A cast hood covers three motors on a robot arm. Its open front edge faces an upright wall of the gear case. This part seals that joint against dust and spatter.

Datum: deck level, arm's middle plane; y to the left, z up.
- Hood edge, right/left y at each z: −99/202 at 0, −96/199 at 115, −93/197 at 165, −80/194 at 185, −60/174 at 202, −40/148 at 211. The edge is 5 mm thick.
- Three screws draw the hood forward onto steel sleeves, 12 mm across, at (−8, 196), (76, 196) and (210, 140). The sleeves fix the gap at 4 mm.
- The wall is partly as cast, and up to 0.8 mm off.
- Below, the joint meets a soft deck gasket that is 6 mm high, and 4 mm when squeezed.
- The sealing force must not bend the hood.
- The hood comes off for service.
- 300 a year.

A wall that wanders by 0.8 mm rules out thin solid rubber. Foam 6 mm thick in a 4 mm gap is squeezed by a third. Where the wall is off, the squeeze stays between (6 − 4.8) / 6 = 20% and (6 − 3.2) / 6 = 47%. It therefore seals everywhere, and presses softly enough for a cast hood.

It is cut in one piece from self-adhesive sheet. It stays on the gear case when the hood comes off, and has no joints at the corners.

The strip follows the hood's edge as an arch and is 9 mm wide. Its outside is in line with the hood's, so the spare 4 mm lies inward. If the hood sits 1 mm to one side, the 5 mm edge overhangs the strip on that upright and keeps about 4 mm on it, which still seals; on the other upright it lands on it fully.

At each sleeve it widens into a pad 22 mm across with a 12 mm hole, which holds the sleeve and seals round the screw. On the left the pad is stretched inward to join the strip.

Both feet end 4 mm above the deck. They press into the 6 mm gasket there and close the corner.

The part in FreeCAD (millimetres):

```python
"""Hood seal. Self-adhesive closed-cell NBR foam on the gear case; the hood's front edge squeezes it by a third, and its feet press into the deck gasket.

x runs to the left and y up, from 120 below the deck; z runs forward, so the adhesive is on the face at z = 6.
"""

import math
import FreeCAD as App
import Part
from FreeCAD import Vector

CASE_BACK = 85
HOOD_Z = 120
HOOD_FRONT = 79
FOAM_T = 6
HOOD_ROWS = [(HOOD_Z, -181, 130, -99, 202, 70, 24), (235, -176, 128, -96, 199, 70, 24), (285, -158, 127, -93, 197, 70, 24), (305, -136, 126, -80, 194, 60, 24),
             (322, -104, 125, -60, 174, 52, 24), (331, -66, 124, -40, 148, 44, 24)]
HOOD_GAP = CASE_BACK - 2 - HOOD_FRONT
HOOD_SLEEVE_D = 12
HOOD_PAD = 22
UP = Vector(0, 0, 1)


def outline(points):
    """A closed line through corners (u, v, radius)."""
    arcs = []
    for before, (u, v, r), after in zip(points[-1:] + points[:-1], points, points[1:] + points[:1]):
        p = Vector(u, v, 0)
        a = (Vector(before[0], before[1], 0) - p).normalize()
        b = (Vector(after[0], after[1], 0) - p).normalize()
        half = math.acos(a.dot(b)) / 2
        arcs.append((p + a * (r / math.tan(half)), p + (a + b).normalize() * (r / math.sin(half) - r), p + b * (r / math.tan(half))))
    edges = []
    for arc, following in zip(arcs, arcs[1:] + arcs[:1]):
        edges += [Part.Arc(*arc).toShape(), Part.makeLine(arc[2], following[0])]
    return Part.Wire(edges)


def inset(points, by):
    """The corners of a counter-clockwise outline, moved inward."""
    moved = []
    for before, (u, v, r), after in zip(points[-1:] + points[:-1], points, points[1:] + points[:1]):
        p = Vector(u, v, 0)
        a = UP.cross((p - Vector(before[0], before[1], 0)).normalize())
        b = UP.cross((Vector(after[0], after[1], 0) - p).normalize())
        p = p + (a + b) * (by / (1 + a.dot(b)))
        moved.append((p.x, p.y, max(r - by, 3)))
    return moved


HOOD_GROOVES, HOOD_EAR = [(-8, 316), (76, 316)], (210, 260)  # its screws into the gear case: two in grooves that drain to the rear, one in an ear on the left

rim = [(row[4], row[0], 3) for row in HOOD_ROWS] + [(row[3], row[0], 3) for row in HOOD_ROWS[::-1]]
rim = [(y, z - 30 * (z == HOOD_Z), r) for y, z, r in rim]
thickness = Vector(0, 0, FOAM_T)
seal = Part.Face(outline(rim)).extrude(thickness).cut(Part.Face(outline(inset(rim, 9))).extrude(thickness))

pads = []
for x, y in HOOD_GROOVES:
    pad = Part.makeCylinder(HOOD_PAD / 2, FOAM_T, Vector(x, y, 0))
    pad.rotate(Vector(x, y, 0), UP, 90)  # the cylinder's seam lies inside the rim
    pads.append(pad)

x, y = HOOD_EAR
r = HOOD_PAD / 2
ear = Part.Wire([
    Part.makeLine(Vector(x - 6, y - r, 0), Vector(x, y - r, 0)),
    Part.Arc(Vector(x, y - r, 0), Vector(x + r, y, 0), Vector(x, y + r, 0)).toShape(),
    Part.makeLine(Vector(x, y + r, 0), Vector(x - 6, y + r, 0)),
    Part.Arc(Vector(x - 6, y + r, 0), Vector(x - 6 - r, y, 0), Vector(x - 6, y - r, 0)).toShape(),
])
pads.append(Part.Face(ear).extrude(thickness))
seal = seal.multiFuse(pads).removeSplitter()

for x, y in HOOD_GROOVES + [HOOD_EAR]:
    seal = seal.cut(Part.makeCylinder(HOOD_SLEEVE_D / 2, FOAM_T + 2, Vector(x, y, -1)))
seal = seal.cut(Part.makeBox(400, HOOD_Z + HOOD_GAP, FOAM_T + 2, Vector(-150, 0, -1)))

result = seal.removeSplitter()
Part.show(result)
```
